Cables enter a steel wall cabinet from below through this plate, in which the fitter makes his own holes on site for up to nine glands, M32 at most. It covers a 510 × 80 mm opening in the cabinet's floor and presses a 3 mm foam gasket to 2 mm, drawn up by ten 4.2 mm screws that lie, from the opening's centre, at 0, ±130 and ±260 mm along it and ±48 mm across. The screws have toothed washers of 8 mm, which also earth the plate; the site is hosed down (IP66), and 1,000 plates are needed a year.

Nobody knows the glands' places before the panel hangs on its wall, so the plate leaves the works blank. It is 1.5 mm DC01, thin enough for a hand drill and a hole cutter. An M32 hole on the centre line leaves (80 − 32) / 2 = 24 mm to each long side of the opening.

The plate is 542 × 112 mm, 16 mm more than the opening on every side. That rim is the foam's seat. The screws stand in the middle of its long sides, 8 mm from the opening and 8 mm from the edge, so they press the foam on both sides of their row.

The screw holes are 5 mm, which gives 0.4 mm of play round each screw for ten holes to line up. The 8 mm washers still bear on at least 1 mm of steel all round, and their teeth bite through the powder coat. Laser cutting finishes the shape; there are no bends.

CAD program (CadQuery, mm):

```python
"""Gland plate. Blank: the fitter drills it for his glands."""

import cadquery as cq

wall = 1.5
gland_l = 510
gland_w = 80
gland_r = 6
gland_rim = 16
gland_hole = 5
gland_screws = [(x, s * (gland_w + gland_rim) / 2) for s in (-1, 1) for x in (-260, -130, 0, 130, 260)]

result = (
    cq.Workplane("XY")
    .rect(gland_l + 2 * gland_rim, gland_w + 2 * gland_rim)
    .extrude(wall)
    .edges("|Z")
    .fillet(gland_r)
    .pushPoints(gland_screws)
    .circle(gland_hole / 2)
    .cutThruAll()
)
```
